The welded hull of a firefighting robot is open on top; this part ties its walls together and seats three watertight lids. Measured from the monitor's axis, with y to the rear, the walls' outer faces stand at x ±265, y −518 and y 780 (sides 10 mm thick, bow 30, stern 8), and a 6 mm cross wall stands at y 182. The lids are 510 wide and run from y −505 to −235, −230 to 180 and 185 to 770, on rubber gaskets, with 12, 12 and 14 M8 screws 14 mm inside their edges; the first has its front corners cut by 50 × 73. A battery box of 446 × 322 goes in under the middle lid, which also carries the monitor and 0.9 kN m of jet recoil, and a front panel needs two M5 screws in the bow face at x ±128, 6 mm above the walls' top edges (434 and 428 from the floor). We build 60 a year.

Three gaskets need seats in one plane, so this is a single plate of S235, cut by laser with all its openings and welded onto the walls. At 12 mm thick it offers the M8 lid screws up to 1.5 diameters of thread. It also leaves 3.5 mm of steel either side of the M5 threads in its front edge.

Each opening lies 30 mm inside its lid. That is the gasket's width, and it puts the screws 16 mm from the opening's edge. The middle opening becomes 450 × 350, so the battery box passes with 2 mm on each side.

Webs of 65 mm remain between the openings. The rear one lies over the cross wall, which props it when the recoil of a low forward jet tips the monitor backward. The openings' corners are rounded to 12 mm, and the front one follows its lid's cut corners.

The model, in CadQuery:

```python
"""Top frame."""

from math import atan2, pi, tan
import cadquery as cq

PITCH = {3: 0.5, 4: 0.7, 5: 0.8, 6: 1, 8: 1.25, 10: 1.5, 12: 1.75, 16: 2}
HULL_X, HULL_FRONT, HULL_REAR = 265, -518, 780
HULL_RIM = 428
SIDE_T = 10
FRAME_T = 12
INNER_X = HULL_X - SIDE_T
LIDS = {"front": (-505, -235, 3), "middle": (-230, 180, 4), "rear": (185, 770, 5)}  # from y, to y, screws along a side
LID_LAP = 30
LID_EDGE = 14
LID_CORNER = (50, 73)
PLATE_SCREWS = [(-128, 434), (128, 434)]


def both_sides(half):
    """An outline that is symmetric about x = 0, from its right half."""
    return half + [(-x, y) for x, y in reversed(half)]


def tap(d, depth):
    """Blind tapped hole along +y, with the tap drill's run-out and point."""
    pitch = PITCH[d]
    core = d - pitch
    end = depth + 2 * pitch
    return (
        cq.Workplane("XY")
        .polyline([(0, 0), (d / 2, 0), (d / 2, depth), (core / 2, depth), (core / 2, end), (0, end + 0.3 * core)])
        .close()
        .revolve(360, (0, 0, 0), (0, 1, 0))
    )


def lid_screws(lid):
    front, rear, count = LIDS[lid]
    x, ends, (cut_x, cut_y) = INNER_X - LID_EDGE, (front + LID_EDGE, rear - LID_EDGE), LID_CORNER if lid == "front" else (0, 0)
    half = [(x, ends[0] + cut_y + (ends[1] - ends[0] - cut_y) * k / (count - 1)) for k in range(count)] + [(x / 3, y) for y in ends]
    return both_sides(half + [(x - cut_x, ends[0])] * bool(cut_x))


def lid_outline(lid, inset=0):
    front, rear, _ = LIDS[lid]
    x, y, half = INNER_X - inset, front + inset, atan2(*LID_CORNER) / 2
    corners = [(INNER_X - LID_CORNER[0] - inset * tan(pi / 4 - half), y), (x, front + LID_CORNER[1] + inset * tan(half))] if lid == "front" else [(x, y)]
    return both_sides(corners + [(x, rear - inset)])


frame = (
    cq.Workplane("XY")
    .center(0, (HULL_FRONT + HULL_REAR) / 2)
    .rect(2 * HULL_X, HULL_REAR - HULL_FRONT)
    .extrude(FRAME_T)
    .edges("|Z")
    .fillet(3)
)

for lid in LIDS:
    opening = cq.Workplane("XY").polyline(lid_outline(lid, LID_LAP)).close().extrude(FRAME_T).edges("|Z").fillet(12)
    frame = frame.cut(opening)

frame = (
    frame.faces(">Z")
    .workplane(origin=(0, 0, FRAME_T))
    .pushPoints([p for lid in LIDS for p in lid_screws(lid)])
    .hole(8)
)

for x, z in PLATE_SCREWS:
    frame = frame.cut(tap(5, 11).translate((x, HULL_FRONT, z - HULL_RIM)))

result = frame
```
